A machine stand needs four corner uprights, 800 a year. Measured from the upright's lower end, which is 120 mm above the floor, a 2 mm top sheet lies at 578 mm, and 40 mm square rails meet two neighbouring sides with their centrelines at 20 and 558 mm. The rails along the machine tables' travel are 1,000 mm long, with 2 mm walls. A plug with an M16 levelling foot goes into the open lower end, on the upright's axis. On an uneven floor two diagonal uprights carry everything, up to 1,100 N on one of them; starting machine tables add 26 N sideways at the top. The stand is used in a dry shop and must hardly sway.

The upright has to be stiff sideways, give the rails flat faces and stay open for the plug. Square S235 tube does all three and welds easily. I match the rails with 40 × 40 mm and take a 2 mm wall.

Strength is no issue: 1,100 N on about 294 mm² is 3.7 MPa. Sway settles the section. Between the rails 498 mm is free, and with both ends held the top moves 26 × 498³ / (12 × 205,000 × 69,000) = 0.02 mm. The rails give too: with 1,040 mm between the uprights' axes and 538 mm between the rails' own, their bending adds 26 × 538² × 1,040 / (12 × 205,000 × 69,000) = 0.05 mm. That makes about 0.07 mm, which is still hardly any sway.

The piece is a straight length of 578 mm with two square saw cuts and no holes. The rails' ends butt against its sides, so nothing needs coping. The flat there is 32 mm wide, so the rails' side walls stand over the rounded corners, and the weld fills the gap. It is painted after welding, with the rest of the stand.

CAD program (CadQuery, mm):

```python
"""Stand leg."""

import cadquery as cq

STAND_H = 700
STAND_LOW = 120
TUBE, TUBE_WALL, TUBE_R, TOP_T = 40, 2, 4, 2
LEG_L = STAND_H - TOP_T - STAND_LOW


def square_bar(size, radius):
    return cq.Workplane("XY").rect(size, size).extrude(LEG_L).edges("|Z").fillet(radius)


result = square_bar(TUBE, TUBE_R).cut(
    square_bar(TUBE - 2 * TUBE_WALL, TUBE_R - TUBE_WALL)
)
```
